- Housing at the end of a drone's arm. It carries the rotor's motor on top and shelters the motor's controller below.
- Datum: where the motor's upright axis crosses the arm's axis.
- Motor: foot face 10 mm up, 44 mm across; pilot 28 mm, 1.5 mm deep; four M4 threads on a 36 mm circle. Its turning shaft end reaches 1.8 mm below the foot face. Three 2.8 mm leads come down 25.5 mm to one side, through a rubber grommet that seals a slot of 20 x 6 mm.
- The motor's bell, 87 mm across, turns from 13 mm up.
- Cover: 72 mm disc, joint face 9 mm down, three M2.5 screws at 30.3 mm radius, O-ring at 34 mm radius. It carries a 61 mm round board, notched at those screws; board and leads need 14 mm of height.
- Arm tube: 32 mm, ending 52 mm from the motor's axis, with a 2.55 mm hole in its top at 77 mm. The pod must come off it for service.
- Nine leads, up to 3.2 mm, pass into the tube.
- 90 N thrust, 3.5 N·m, rain. 1,200 a year.

A closed drum and a round tube socket meet in one piece, so the pod is milled from 6061: the socket first, then the underside, then the top.

The drum is 72 mm across with a room of 64 mm, which leaves a 4 mm rim for the O-ring. Three bosses in the room take the cover's screws. The roof is 3.5 mm thick. A well of 28 mm, 2.4 mm deep, centres the motor and clears its shaft end by 0.6 mm. The 1.1 mm left under the well keeps the turning shaft away from the leads. A slot of 20 x 6 mm lets the motor's leads through.

The tube enters 30 mm into a seat of 32.04 mm. A 1 mm slit, 22 mm deep, and an M3 screw in each ear clamp it, so the pod can come off. An M2.5 screw enters the tube's hole and sets the motor upright. The neck slopes away at 45° and clears the turning ring below the bell by about 2 mm. A 14 mm way takes the leads.

The model, in CadQuery:

```python
"""Pod."""

import math
import cadquery as cq

LEAD = 0.4  # lead-in chamfers
CLEAR = {2.5: 2.9, 3: 3.4, 4: 4.5}  # clearance holes by screw size
WINDOW_R = 3.5
TUBE_D, SLEEVE_D = 32, 36
POD_D, POD_TOP, POD_BOTTOM, POD_BEVEL = 72, 10, -9, 5
POD_MOUTH, POD_SEAT, POD_SEAT_D, POD_WAY = 82, 30, TUBE_D + 0.04, 14  # the tube's end is bedded in sealant
NECK_TOP_R, NECK_BOTTOM_R = 43, 37
POD_ROOM, POD_ROOF, POD_WELL = 64, 6.5, 2.4  # the shaft's end turns in a blind well above the roof, shut off from the leads
EAR_X, EAR_Y, EAR_R, EAR_H, EAR_ROOT, SLIT_W, SLIT_L = 74, 21.7, 3.5, 9, 7.5, 1, 22
POD_SCREW_X, POD_SPOT = 77, (6, 17.7)  # its shank clocks the pod on the tube
COVER_SCREW_R = 30.3
COVER_BOSS_R = 3
THIRDS = (0, 120, 240)
COVER_TAP = 5
PHASE_Y = 25.5
PHASE_SLOT = (20, 6)
BASE_PILOT = 28
MOTOR_PCD = 36


def sin(degrees):
    return math.sin(math.radians(degrees))


def cos(degrees):
    return math.cos(math.radians(degrees))


def polar(r, degrees):
    return r * cos(degrees), r * sin(degrees)


def ring_of(pcd):
    return [polar(pcd / 2, 45 + 90 * k) for k in range(4)]


def turned(points):
    """A contour of (r, z) revolved about Z."""
    return cq.Workplane("XZ").polyline(points).close().revolve(360, (0, 0), (0, 1))


def pod_room():
    """The pod's room in plan, round the three bosses for its cover."""
    return (
        cq.Sketch()
        .circle(POD_ROOM / 2)
        .parray(COVER_SCREW_R, 0, 360, len(THIRDS))
        .circle(COVER_BOSS_R, mode="s")
        .reset()
        .vertices()
        .fillet(WINDOW_R)
    )


def pod_skin():
    """The pod's outside: drum, tube socket and clamp ears."""
    far = SLEEVE_D / 2
    skin = cq.Workplane("YZ").circle(SLEEVE_D / 2).extrude(-POD_MOUTH)
    for r, z, s in ((NECK_TOP_R, POD_TOP, 1), (NECK_BOTTOM_R, POD_BOTTOM, -1)):  # the neck clears bell and cover
        skin = skin.cut(turned([(0, z), (r, z), (r + far, z + s * far), (0, z + s * far)]))
    drum = turned([
        (0, POD_BOTTOM),
        (POD_D / 2, POD_BOTTOM),
        (POD_D / 2, POD_TOP - POD_BEVEL),
        (POD_D / 2 - POD_BEVEL, POD_TOP),
        (0, POD_TOP),
    ])
    ear = (
        cq.Workplane("XY")
        .moveTo(-EAR_X - EAR_ROOT, far - 2)
        .lineTo(-EAR_X + EAR_ROOT, far - 2)
        .lineTo(-EAR_X + EAR_R * cos(30), EAR_Y + EAR_R * sin(30))
        .threePointArc((-EAR_X, EAR_Y + EAR_R), (-EAR_X - EAR_R * cos(30), EAR_Y + EAR_R * sin(30)))
        .close()
        .extrude(EAR_H / 2, both=True)
    )
    return skin.union(drum).union(ear).union(ear.mirror("XZ"))


EAR_HOLES = [(-EAR_X, s * EAR_Y) for s in (-1, 1)]
COVER_HOLES = [polar(COVER_SCREW_R, a) for a in THIRDS]
POD_WAY_L = POD_MOUTH - POD_ROOM / 2 + 1

bore = (
    cq.Workplane("XY")
    .polyline([
        (-POD_MOUTH, 0),
        (-POD_MOUTH, POD_SEAT_D / 2 + LEAD),
        (-POD_MOUTH + LEAD, POD_SEAT_D / 2),
        (-POD_MOUTH + POD_SEAT, POD_SEAT_D / 2),
        (-POD_MOUTH + POD_SEAT, POD_WAY / 2),
        (-POD_MOUTH + POD_WAY_L, POD_WAY / 2),
        (-POD_MOUTH + POD_WAY_L, 0),
    ])
    .close()
    .revolve(360, (0, 0), (1, 0))
)
floor = cq.Workplane("XY", origin=(0, 0, POD_BOTTOM))

pod = pod_skin().cut(bore)
pod = pod.cut(floor.placeSketch(pod_room()).extrude(POD_ROOF - POD_BOTTOM))
pod = (
    pod.copyWorkplane(cq.Workplane("XY", origin=(0, 0, POD_TOP)))
    .circle(BASE_PILOT / 2)
    .cutBlind(-POD_WELL)
    # the motor's screws and leads
    .pushPoints(ring_of(MOTOR_PCD))
    .circle(CLEAR[4] / 2)
    .pushPoints([(0, PHASE_Y)])
    .slot2D(*PHASE_SLOT)
    .cutBlind(POD_ROOF - POD_TOP)
)
for r, depth in ((1.25, COVER_TAP), (1.025, COVER_TAP + 1.5)):
    pod = pod.cut(
        cq.Workplane("XY", origin=(0, 0, POD_BOTTOM)).pushPoints(COVER_HOLES).circle(r).extrude(depth)
    )
for r, depth in ((CLEAR[3] / 2, EAR_H / 2), (1.5, -EAR_H / 2)):
    pod = pod.cut(cq.Workplane("XY").pushPoints(EAR_HOLES).circle(r).extrude(depth))
pod = pod.cut(cq.Workplane("XY").box(2 * SLIT_L, POD_D, SLIT_W).translate((-POD_MOUTH, 0, 0)))
pod = (
    pod.copyWorkplane(cq.Workplane("XY", origin=(-POD_SCREW_X, 0, SLEEVE_D / 2)))
    .pushPoints([(0, 0)])
    .cboreHole(2.5, POD_SPOT[0], SLEEVE_D / 2 - POD_SPOT[1], SLEEVE_D / 2)
)

result = pod
```
